Two battery packs hang side by side under a drone's 3 mm plate, held up by straps, and something must keep them from sliding lengthwise. Each pack is 190 mm long, 72 mm wide and 52 mm high, with edges rounded to 3 mm, and lies against a 2 mm foam pad under the plate. One stop is needed at each end of the pair. At the rear the plate ends 16 mm beyond the packs, and their leads leave 48 mm and more to either side of the seam between them. Together the packs weigh 2.9 kg, and a bump can jolt the craft at 3 g. The stop must come off from above the plate. The yearly need is ten.

The jolt pushes with 2.9 × 3 × 9.81 = 85 N. One block across the seam can stop both packs, so I make it 56 mm wide, which keeps it well inside the leads. It is 14 mm thick, to fit on the plate's last 16 mm, and hangs 20 mm down. That puts 18 mm of it below the foam, past the packs' rounded edges.

It is powder printed in PA12, since ten a year justify no tool. A pocket through the middle leaves 3 mm walls and saves weight.

Two heat-set M3 inserts, 40 mm apart, take screws from above. The push acts about 12 mm below the plate and tips the block over its edge, 7 mm from the inserts. Each insert then pulls 85 × 12/7/2 = 73 N. The lower edges are chamfered by 1 mm.

CAD program (CadQuery, mm):

```python
"""Pack stop. Hangs under the plate, z = 0, across the ends of both packs."""

import cadquery as cq

PACK_STOP_L = 14
PACK_STOP_W = 56
PACK_STOP_H = 20
PACK_STOP_SCREW = 20

window = (
    cq.Sketch()
    .rect(PACK_STOP_L - 6, 2 * PACK_STOP_SCREW - 12)
    .vertices()
    .fillet(2)
)

result = (
    cq.Workplane("XY")
    .rect(PACK_STOP_L, PACK_STOP_W)
    .extrude(-PACK_STOP_H)
    .edges("|Z")
    .fillet(3)
    .faces("<Z")
    .edges()
    .chamfer(1)
    .cut(cq.Workplane("XY").placeSketch(window).extrude(-PACK_STOP_H))
)
result = (
    cq.Workplane("XY")
    .add(result)
    .pushPoints([(0, PACK_STOP_SCREW), (0, -PACK_STOP_SCREW)])
    .hole(4, 7.5)  # heat-set insert
)
```
